Needed: the carrier inside a rack panel, 30,000 a year. Datum: middle of the panel's lower front edge, mm.
- Front plate: lower flange's top at z 1.5, rivet holes at x ±47.4, ±96.6, ±191.4, y 10.25; hangers' outer faces at x ±218.7, y 4.5 to 16, holes at y 10.25, z 28 and 36. Rivets 3 mm, countersunk; side heads flush.
- Three jacks, 127.4 wide, z 11.5 to 24.8, at x 0, ±144, pass forward; so do their contact inserts, which reach down to z 8.1. Their earth leaves press forward at y 2.8, up to z 31.
- Boards: standoffs (4.2 shank) at x 0, ±47.4 from each jack's middle, y 24.5 and 65.
- Sliding cover: 440.4 inside, underside z 41.2, flange at y 97.2, M3 screws at x ±211, z 33. It needs earthing under the plate's top flange, which ends at y 16, its underside at z 42.2.
- 24 cables at 15.8 in eights, tied down; M3 x 12 clamp screws between pairs, y 84; M4 earth screw.
- 50 N of cable at the rear.

One sheet of 1 mm galvanised steel, blanked in a die and folded on a brake, does all of this, and keeps the cover's earth path unbroken.

- The front wall has three 129.4 x 19 windows. It runs up to z 33, so the jacks' leaves have a face to press on.
- The sides stand 439.4 apart outside, which gives the cover 0.5 of play each side. Their rear ends turn inward to take its screws.
- Six tongues rise from the front wall to the cover. Their crests are at y 13, so the cover's edge is under the flange before it rides up. Folded to a corner level with the cover's underside, they would not press: the bend rounds the crests off at z 41.17, 0.03 short of the cover. So they stand 0.6 higher, at z 41.77; the cover's edge meets their rear slopes at y 14.4, still 1.6 under the flange, the cover lifts 0.2 to the flange and the tongues stay sprung by almost 0.4.
- The shelf is at z 14. A 12 mm clamp screw through a thin clamp then ends above the panel's underside.
- Each cable gets a finger with an 8 neck and a 12 head, so a tie cannot slip off.

Rivet heads sink 0.7 into the sides, within the sheet.

CAD program (CadQuery, mm):

```python
"""Tray."""

from math import cos, radians, sin, tan
import cadquery as cq

PLATE_T = 1.5
CORNER_R = 2
FLANGE_D = 16
HANGER_Y = 4.5
PORT_PITCH, GROUP_PITCH = 15.8, 144
RIVET_Y = (HANGER_Y + FLANGE_D) / 2
SIDE_RIVET_Z = (28, 36)
RIVET_HOLE = 3.1
RIVET_HEAD = 5.4
RIVET_CONE = 120
BODY_W = 442
COVER_D = 98
COVER_T = 0.8
COVER_TOP = 42
COVER_SCREW_X = 211
COVER_SCREW_Z = 33
BODY_D, TRAY_T, TRAY_W, WALL_Y, WALL_TOP = 114.5, 1, 433, 1.8, 33
TRAY_WINDOW, TRAY_WINDOW_Z = (129.4, 19), 16.5
SIDE_X, SIDE_Y, SIDE_TOP = BODY_W / 2 - COVER_T - 0.5, (4.8, 70.5), COVER_TOP - COVER_T - 0.1
RETURN_X, RETURN_Y, RETURN_Z = COVER_SCREW_X - 6, COVER_D - COVER_T, (COVER_SCREW_Z - 5.5, COVER_SCREW_Z + 5.5)
TONGUE_W, TONGUE_PITCH, CREST_Y, TONGUE_RISE, FLARE_L, FLARE_ANGLE = 5, 72, 13, 5, 4, 25  # six tongues press on the cover's bare zinc once its edge is under the top flange
CREST_LIFT = 0.6  # without it the rounded crests would stop 0.03 short of the cover
STEP_Y, SHELF_Z, SHELF_D = 73, 14, 104
FINGER_NECK, FINGER_HEAD, FINGER_R = 8, (12, 4.5), 1
CLAMP_Y, EARTH_X, NUT_HOLE = 84, -209.5, {3: 4.2, 4: 5.4}
STANDOFF_D = 4.2
EARTH_POSTS = [(i * PORT_PITCH, 24.5) for i in (-3, 0, 3)]
POSTS = EARTH_POSTS + [(x, 65) for x, _ in EARTH_POSTS]
GROUPS = [i * GROUP_PITCH for i in (-1, 0, 1)]
PORTS = [(i - 3.5) * PORT_PITCH for i in range(8)]
WALLS = [x + PORT_PITCH / 2 for x in PORTS[:-1]]
FLOOR_RIVETS = [(g + x, RIVET_Y) for g in GROUPS for x, _ in EARTH_POSTS[::2]]  # between the ports, clear of their tails
CLAMPS = [(g + x, CLAMP_Y) for g in GROUPS for x in WALLS[::2]]
FINGERS = [g + x for g in GROUPS for x in PORTS]
TONGUES = [(i - 2.5) * TONGUE_PITCH for i in range(6)]


def folded(section, middle, t):
    """Section of a sheet of thickness t that is folded along this middle line, at an inside radius of one thickness."""
    for path in (middle, middle[::-1]):  # up one face of the sheet and back down the other
        points = [cq.Vector(*p) for p in path]
        ways = [(b - a).normalized() for a, b in zip(points, points[1:])]
        offsets = [cq.Vector(-w.y, w.x) * (t / 2) for w in ways]
        start = (points[0] + offsets[0]).toTuple()[:2]
        section = section.moveTo(*start) if path is middle else section.lineTo(*start)
        for i in range(1, len(ways)):
            setback = 1.5 * t * tan(ways[i - 1].getAngle(ways[i]) / 2)
            bend_start = points[i] - ways[i - 1] * setback + offsets[i - 1]
            bend_end = points[i] + ways[i] * setback + offsets[i]
            section = section.lineTo(*bend_start.toTuple()[:2])
            section = section.tangentArcPoint(bend_end.toTuple()[:2], relative=False)
        section = section.lineTo(*(points[-1] + offsets[-1]).toTuple()[:2])
    return section.close()


def slant(start, length, angle):
    """The point that lies this far from another, at this angle."""
    return start[0] + length * cos(radians(angle)), start[1] + length * sin(radians(angle))


def tongue():
    """Middle line of one of the tray's tongues, from the top of its front wall."""
    y, crest = WALL_Y + TRAY_T / 2, (CREST_Y, COVER_TOP - COVER_T - TRAY_T / 2 + CREST_LIFT)
    return [(y, WALL_TOP), (y, crest[1] - (CREST_Y - y) * tan(radians(TONGUE_RISE))), crest, slant(crest, FLARE_L, -FLARE_ANGLE)]


t = TRAY_T
wall, floor, shelf, side, rear = WALL_Y + t / 2, PLATE_T + t / 2, SHELF_Z - t / 2, SIDE_X - t / 2, RETURN_Y - t / 2

# front wall, floor, step and shelf
tray = (
    folded(cq.Workplane("YZ"), [(wall, WALL_TOP), (wall, floor), (STEP_Y, floor), (STEP_Y, shelf), (SHELF_D, shelf)], t)
    .extrude(TRAY_W / 2, both=True)
    .edges("(|Y and >Z) or (|Z and >Y)")
    .fillet(CORNER_R)
)

one_tongue = folded(cq.Workplane("YZ"), tongue(), t).extrude(TONGUE_W / 2, both=True)
for x in TONGUES:
    tray = tray.union(one_tongue.translate((x, 0, 0)))

# sides
sides = folded(
    cq.Workplane("XZ", origin=(0, SIDE_Y[0], 0)),
    [(side, SIDE_TOP), (side, floor), (-side, floor), (-side, SIDE_TOP)],
    t,
).extrude(SIDE_Y[0] - SIDE_Y[1])
bands = (
    cq.Workplane("XZ", origin=(0, SIDE_Y[1], 0))
    .pushPoints([(s * side, (RETURN_Z[0] + SIDE_TOP) / 2) for s in (-1, 1)])
    .rect(t, SIDE_TOP - RETURN_Z[0])
    .extrude(SIDE_Y[1] - (RETURN_Y - 2 * t))
)
tray = tray.union(sides).union(bands)

# returns
for s in (-1, 1):
    tray = tray.union(
        folded(
            cq.Workplane("XY", origin=(0, 0, RETURN_Z[0])),
            [(s * side, SIDE_Y[1]), (s * side, rear), (s * RETURN_X, rear)],
            t,
        ).extrude(RETURN_Z[1] - RETURN_Z[0])
    )
side_corners = tray.edges("|X").filter(lambda e: abs(e.Center().z - SIDE_TOP) < 0.01)
return_corners = tray.edges("|Y").filter(lambda e: abs(abs(e.Center().x) - RETURN_X) < 0.01)
tray = side_corners.add(return_corners).fillet(CORNER_R)

# fingers for cable ties
necks = (
    cq.Workplane("XY", origin=(0, 0, SHELF_Z))
    .pushPoints([(x, (SHELF_D + BODY_D) / 2) for x in FINGERS])
    .rect(FINGER_NECK, BODY_D - SHELF_D)
    .extrude(-t)
)
heads = (
    cq.Workplane("XY", origin=(0, 0, SHELF_Z))
    .pushPoints([(x, BODY_D - FINGER_HEAD[1] / 2) for x in FINGERS])
    .rect(*FINGER_HEAD)
    .extrude(-t)
    .edges("|Z")
    .fillet(FINGER_R)
)
tray = tray.union(necks).union(heads)

windows = (
    cq.Workplane("XZ", origin=(0, WALL_Y, 0))
    .pushPoints([(g, TRAY_WINDOW_Z) for g in GROUPS])
    .rect(*TRAY_WINDOW)
    .extrude(-t)
)
tray = tray.cut(windows)

# rivets and standoffs in the floor
floor_top = cq.Workplane("XY", origin=(0, 0, PLATE_T + t))
tray = tray.copyWorkplane(floor_top).pushPoints(FLOOR_RIVETS).hole(RIVET_HOLE, t)
tray = (
    tray.copyWorkplane(floor_top)
    .pushPoints([(g + x, y) for g in GROUPS for x, y in POSTS])
    .hole(STANDOFF_D, t)
)

# countersunk rivets in the sides
tray = (
    tray.copyWorkplane(cq.Workplane("YZ", origin=(SIDE_X, 0, 0)))
    .pushPoints([(RIVET_Y, z) for z in SIDE_RIVET_Z])
    .cskHole(RIVET_HOLE, RIVET_HEAD, RIVET_CONE, t)
)
tray = (
    tray.copyWorkplane(cq.Workplane("ZY", origin=(-SIDE_X, 0, 0)))
    .pushPoints([(z, RIVET_Y) for z in SIDE_RIVET_Z])
    .cskHole(RIVET_HOLE, RIVET_HEAD, RIVET_CONE, t)
)

# nuts in the returns and the shelf
tray = (
    tray.copyWorkplane(cq.Workplane("ZX", origin=(0, RETURN_Y, 0)))
    .pushPoints([(COVER_SCREW_Z, s * COVER_SCREW_X) for s in (-1, 1)])
    .hole(NUT_HOLE[3], t)
)
shelf_top = cq.Workplane("XY", origin=(0, 0, SHELF_Z))
tray = tray.copyWorkplane(shelf_top).pushPoints(CLAMPS).hole(NUT_HOLE[3], t)
tray = tray.copyWorkplane(shelf_top).pushPoints([(EARTH_X, CLAMP_Y)]).hole(NUT_HOLE[4], t)

result = tray
```
